- Turns the cross shaft that raises and lowers a patrol robot's camera mast through 90°, at 15°/s.
- Shaft: 22 mm ground bar, with a 6 mm cross hole 18 mm to one side of the gear's middle plane.
- Pinion: 20 teeth, module 1.5, 20° pressure angle, 22 mm wide, hardened. Centre distance 45 mm.
- Torque on the shaft: 30 N m at most, set by a slipping clutch. The same few teeth carry it every time.
- Two proximity switches watch for a 6 mm steel pin passing at 26 mm radius, in the plane of the cross hole.
- Greased, in a sheltered but damp bay. 100 a year.

A 45 mm centre distance with the 20-tooth pinion leaves 40 teeth, on a 60 mm pitch circle. At 30 N m the tooth force is 30 / 0.03 = 1,000 N. Bending is mild, but contact pressure comes to about 750 MPa on a 20 mm face, too much for soft C45 that always works on the same teeth. So the teeth are induction-hardened.

The face is 2 mm narrower than the pinion's, so a small sideways error costs no contact. A 36 mm hub, 16 mm long, puts the cross hole 18 mm from the middle plane. One 6 mm pin then fixes the gear to the shaft and, left long at one end, serves the switches. The hub stays soft.

Blank turned, teeth hobbed, pin hole reamed, teeth hardened. The bore is ground last, held on the pitch circle, because hardening moves it. Nickel plating keeps off rust.

CAD program (FreeCAD, mm):

```python
"""Fold gear."""

import FreeCAD as App
import Part
from FreeCAD import Vector
from math import acos, cos, pi, radians, sin, tan


def cosd(angle):
    return cos(radians(angle))


LEAD_IN = 0.5
SHAFT_BODY_D = 22
PIN_D = 6
FOLD_MODULE = 1.5
FOLD_TEETH = 40
FOLD_FACE = 20
BACKLASH = 0.06
FOLD_HUB_D = 36
FOLD_HUB_L = 16
FLAG_X = -(FOLD_FACE + FOLD_HUB_L) / 2


def lead_in(part, radius, size=LEAD_IN):
    """Chamfers the circular edges of that radius."""
    edges = [e for e in part.Edges if isinstance(e.Curve, Part.Circle) and abs(e.Curve.Radius - radius) < 1e-3 and e.isClosed()]
    return part.makeChamfer(size, edges)


def spur(module, teeth, backlash=BACKLASH):
    """Involute teeth, 20 degrees, with a tooth on +x."""
    pitch = module * teeth / 2
    base, tip, root = pitch * cosd(20), pitch + module, pitch - 1.25 * module
    involute = lambda r: tan(acos(base / r)) - acos(base / r)
    half = lambda r: pi / 2 / teeth - backlash / 2 / pitch + involute(pitch) - involute(max(r, base))
    radii = [max(base, root) + (tip - max(base, root)) * k / 4 for k in range(5)]
    spot = lambda r, turn: Vector(r * cos(turn), r * sin(turn), 0)
    foot = half(radii[0])
    step = 2 * pi / teeth
    edges = []
    for k in range(teeth):
        mid = k * step
        right = Part.BSplineCurve()
        right.interpolate([spot(r, mid - half(r)) for r in radii])
        left = Part.BSplineCurve()
        left.interpolate([spot(r, mid + half(r)) for r in reversed(radii)])
        edges += [
            Part.LineSegment(spot(root, mid - foot), spot(radii[0], mid - foot)).toShape(),
            right.toShape(),
            Part.Arc(spot(tip, mid - half(tip)), spot(tip, mid), spot(tip, mid + half(tip))).toShape(),
            left.toShape(),
            Part.LineSegment(spot(radii[0], mid + foot), spot(root, mid + foot)).toShape(),
            Part.Arc(spot(root, mid + foot), spot(root, mid + step / 2), spot(root, mid + step - foot)).toShape(),
        ]
    return Part.Face(Part.Wire(edges))


def make_fold_gear(stock=0):
    """The pin's hole lies along x. The teeth are hardened; stock is what is left a side in the bore."""
    upper = spur(FOLD_MODULE, FOLD_TEETH).extrude(Vector(0, 0, FOLD_FACE / 2))
    lower = upper.translated(Vector(0, 0, -FOLD_FACE / 2))
    gear = upper.fuse(lower).removeSplitter()
    bottom = Vector(0, 0, -FOLD_FACE / 2 - FOLD_HUB_L)
    gear = gear.fuse(Part.makeCylinder(FOLD_HUB_D / 2, FOLD_HUB_L, bottom))
    gear = gear.cut(Part.makeCylinder(SHAFT_BODY_D / 2 - stock, FOLD_FACE + FOLD_HUB_L, bottom))
    gear = lead_in(gear, SHAFT_BODY_D / 2 - stock, LEAD_IN + stock)
    pin = Part.makeCylinder(PIN_D / 2, 2 * FOLD_HUB_D, Vector(-FOLD_HUB_D, 0, FLAG_X), Vector(1, 0, 0))
    return gear.cut(pin)


result = make_fold_gear()
Part.show(result)
```
